A long powder lance sticks out ahead of a drone. Two stays steady it, and they need a fitting on the lance. 50 are needed a year.

- Datum: the lance's axis, at the fitting's middle. The lance is an aluminium tube, 20 mm across.
- The lance is turned to screw it in at its rear end, so its final angle isn't known until it is tight. The fitting is already on it by then.
- The stays end in M5 rod ends with balls 8 mm wide and eyes 18 mm across. The ball centres lie 21 mm below the axis and 17 mm to each side.
- The stays run rearward and down at 19° seen from the side, and spread outward by about 25° each.
- Load: 105 N sideways, from a 50 N bump at the nozzle.
- Keep within 40 mm of the axis. Rain, powder and vibration.

The fitting must turn freely while the lance is screwed in, then lock with its eyes level. So it is a slit clamp: a 20.05 mm bore, a 2 mm slit on top, and two ears drawn together by one M4 screw.

The stays ask for a sloped face below a round clamp. Printed in PA12, that is one piece with no set-up, which suits 50 a year. But a printed bore varies by about 0.2 mm, four times its 0.05 mm of play, so as printed some would bind on the lance. Each bore is therefore reamed by hand to 20.05 mm before the fitting goes on, with a 2 mm shim clamped between the ears so that the barrel can't spring open round the reamer. A bore printed 0.2 mm wide is 0.25 mm larger than the lance; to take that up the slit closes by π × 0.25 = 0.8 mm of its 2 mm. The model below shows the reamed bore.

Below the bore, a tongue 7 mm thick and 18 mm wide tilts 19° to lie square to the rod ends' bolts as seen from the side. Its underside is 4 mm above the ball centres, half a ball's width, so the balls bolt straight against it. Two 5.5 mm holes stand 34 mm apart, which leaves 16 mm between the eyes. Each rod end turns on its bolt to take up the outward spread.

The barrel is 26 mm long and 25 mm across, a 2.5 mm wall. The ears cover only the middle 12 mm.

The part in FreeCAD (millimetres):

```python
"""Stay collar. Clamped on the lance once that is screwed home; both stays are bolted under its tongue."""

import math
import FreeCAD as App
import Part
from FreeCAD import Vector

CLEAR = {2.5: 2.9, 3: 3.4, 4: 4.5, 5: 5.5}
SKID_Y = 348
SLEEVE_D = 24
SKID_Z = SLEEVE_D / 2
HOOP_Z = 288
HOOP_SHOULDER = 251
FOOT_X = 360
POST_XY = 218
LEG_SLEEVE = (10, 20)  # welded through each front leg, so that the stay's bolt doesn't crush it
HOOP_SLANT = math.hypot(FOOT_X - POST_XY, HOOP_Z - SKID_Z)
HOOP_LEAN = math.atan2(FOOT_X - POST_XY, HOOP_Z - SKID_Z)
HOOP_PLANE = App.Placement(
    Vector(POST_XY, 0, HOOP_Z),
    App.Rotation(
        Vector(0, 1, 0),
        Vector(-math.sin(HOOP_LEAN), 0, math.cos(HOOP_LEAN)),
        Vector(math.cos(HOOP_LEAN), 0, math.sin(HOOP_LEAN)),
        "ZXY",
    ),
)  # of the landing gear's rear hoop, a tube bent into two legs and a bar; the stays end on the legs of a like one in front


def on_leg(z, side=1):
    """The point of a leg's axis at that height, seen from the hoop."""
    share = (HOOP_Z - z) / (HOOP_Z - SKID_Z)
    return Vector(side * (HOOP_SHOULDER + share * (SKID_Y - HOOP_SHOULDER)), -share * HOOP_SLANT, 0)


CLAMP_GAP, CLAMP_PLAY = 2, 0.05  # the slit, and the play that it takes up
LANCE_Z = 281
LANCE_D = 20
COLLAR_X, COLLAR_D, COLLAR_L, COLLAR_DROP, COLLAR_EYES, COLLAR_TONGUE = -985, 25, 26, 21, 17, (18, 7)  # tongue: width, thickness
COLLAR_EARS, COLLAR_SCREW_Z = (12, 13, 21), 16  # its slit is drawn shut once the lance is screwed home: long, wide, top
STAY_Z = 44
ROD_END = (5, 8, 6, 18, 33)  # bore and thread, ball width, eye width, eye, length
SIDES = (1, -1)


def box_up(length, width, height, z=0):
    """A box centred on the z axis that stands on that height."""
    return Part.makeBox(length, width, height, Vector(-length / 2, -width / 2, z))


def bore(piece, at, along, d, depth):
    """Cuts a round hole in the piece."""
    return piece.cut(Part.makeCylinder(d / 2, depth, Vector(*at), Vector(*along)))


FRONT_HOOP = App.Placement(Vector(0, 0, 0), App.Rotation(Vector(0, 0, 1), 180)) * HOOP_PLANE


def stay_ends(side):
    """A stay's ball centres at the collar and at the leg, and its bolt's axis through the leg. That bolt stands square to both leg and stay."""
    top = Vector(COLLAR_X, side * COLLAR_EYES, LANCE_Z - COLLAR_DROP)
    leg = FRONT_HOOP.multVec(on_leg(STAY_Z, -side))
    down, foot = (FRONT_HOOP.multVec(on_leg(0, -side)) - leg).normalize(), leg
    for _ in range(8):
        bolt = down.cross(foot - top).normalize()
        bolt = bolt * (-side * math.copysign(1, bolt.y))
        foot = leg + bolt * ((LEG_SLEEVE[1] + ROD_END[1]) / 2)
    return top, foot, bolt


STAYS = [stay_ends(side) for side in SIDES]
STAY_SLOPE = math.degrees(math.atan2(STAYS[0][0].z - STAYS[0][1].z, STAYS[0][1].x - STAYS[0][0].x))

tongue = App.Placement(Vector(0, 0, -COLLAR_DROP), App.Rotation(Vector(0, 1, 0), STAY_SLOPE)) * App.Placement(
    Vector(0, 0, ROD_END[1] / 2), App.Rotation()
)

# The tongue and its neck, drawn flat and then tilted to the stays
r = COLLAR_TONGUE[0] / 2
outline = Part.Wire([
    Part.LineSegment(Vector(r, -COLLAR_EYES, 0), Vector(r, COLLAR_EYES, 0)).toShape(),
    Part.Arc(Vector(r, COLLAR_EYES, 0), Vector(0, COLLAR_EYES + r, 0), Vector(-r, COLLAR_EYES, 0)).toShape(),
    Part.LineSegment(Vector(-r, COLLAR_EYES, 0), Vector(-r, -COLLAR_EYES, 0)).toShape(),
    Part.Arc(Vector(-r, -COLLAR_EYES, 0), Vector(0, -COLLAR_EYES - r, 0), Vector(r, -COLLAR_EYES, 0)).toShape(),
])
plate = Part.Face(outline).extrude(Vector(0, 0, COLLAR_TONGUE[1]))
for side in SIDES:
    plate = bore(plate, (0, side * COLLAR_EYES, -1), (0, 0, 1), CLEAR[5], COLLAR_TONGUE[1] + 2)
neck = box_up(COLLAR_TONGUE[0] - 2, LANCE_D, COLLAR_DROP - LANCE_D / 2, 1)
plate = plate.transformed(tongue.toMatrix())
neck = neck.transformed(tongue.toMatrix())

collar = Part.makeCylinder(COLLAR_D / 2, COLLAR_L, Vector(-COLLAR_L / 2, 0, 0), Vector(1, 0, 0))
collar = collar.fuse(plate).fuse(neck).fuse(box_up(*COLLAR_EARS)).removeSplitter()
collar = bore(collar, (-COLLAR_L, 0, 0), (1, 0, 0), LANCE_D + CLAMP_PLAY, 2 * COLLAR_L)  # reamed to this size after printing
collar = collar.cut(box_up(COLLAR_L, CLAMP_GAP, COLLAR_EARS[2]))
collar = bore(collar, (0, -COLLAR_D, COLLAR_SCREW_Z), (0, 1, 0), CLEAR[4], 2 * COLLAR_D)

result = collar.removeSplitter()
Part.show(result)
```
